A remote-controlled machine carries a small camera on its mast, and it needs a cover against rain, sun and falling twigs.

The mast head is a box tube lying across the machine, 130 mm long, 60 mm deep and with a flat top. That top has two M6 threads on its centre line, 45 mm to each side of the middle. The camera is screwed to the front face. Its body stands out 30 mm and its lens ring another 6 mm. A receiver beside it stands out 24 mm.

Nothing of the cover may show in the picture. The mast shakes while the machine works, and people will take the cover off to reach the camera. 20 a year.

A flat plate on top of the mast head is enough. I cut it by laser from 2 mm S235, tumble its edges and paint it. It needs no folding.

It is 130 mm wide, as long as the head, and 90 mm deep: the head's 60 mm plus 30 mm in front. That covers the camera's body and the receiver, except the tip of its antenna. The front edge ends level with the body, 6 mm behind the front of the lens ring, so it can't enter the picture. The price is that the lens itself stays in the open and will need wiping.

Two 6.6 mm holes, 90 mm apart, take M6 bolts, so the cover comes off with one spanner. The mast would shake plain bolts loose, so they are set with medium thread-locker, which a spanner still breaks; it needs a fresh drop each time the cover goes back on. The corners have a 5 mm radius because hands work around it.

CAD program (CadQuery, mm):

```python
"""Camera hood."""

import cadquery as cq

SIDES = (-1, 1)
BEAM_W = 60
MAST_HEAD_L = 130
HOOD_T = 2
HOOD_OUT = 30
HOOD_SCREW_X = 45
CLEAR = {3: 3.4, 4: 4.5, 6: 6.6, 8: 9, 10: 11, 12: 13.5, 14: 15.5, 16: 17.5}


hood = (
    cq.Workplane("XY")
    .center(0, -HOOD_OUT / 2)
    .rect(MAST_HEAD_L, BEAM_W + HOOD_OUT)
    .extrude(HOOD_T)
    .edges("|Z")
    .fillet(5)
)
holes = (
    cq.Workplane("XY")
    .pushPoints([(s * HOOD_SCREW_X, 0) for s in SIDES])
    .circle(CLEAR[6] / 2)
    .extrude(HOOD_T)
)

result = hood.cut(holes)
```
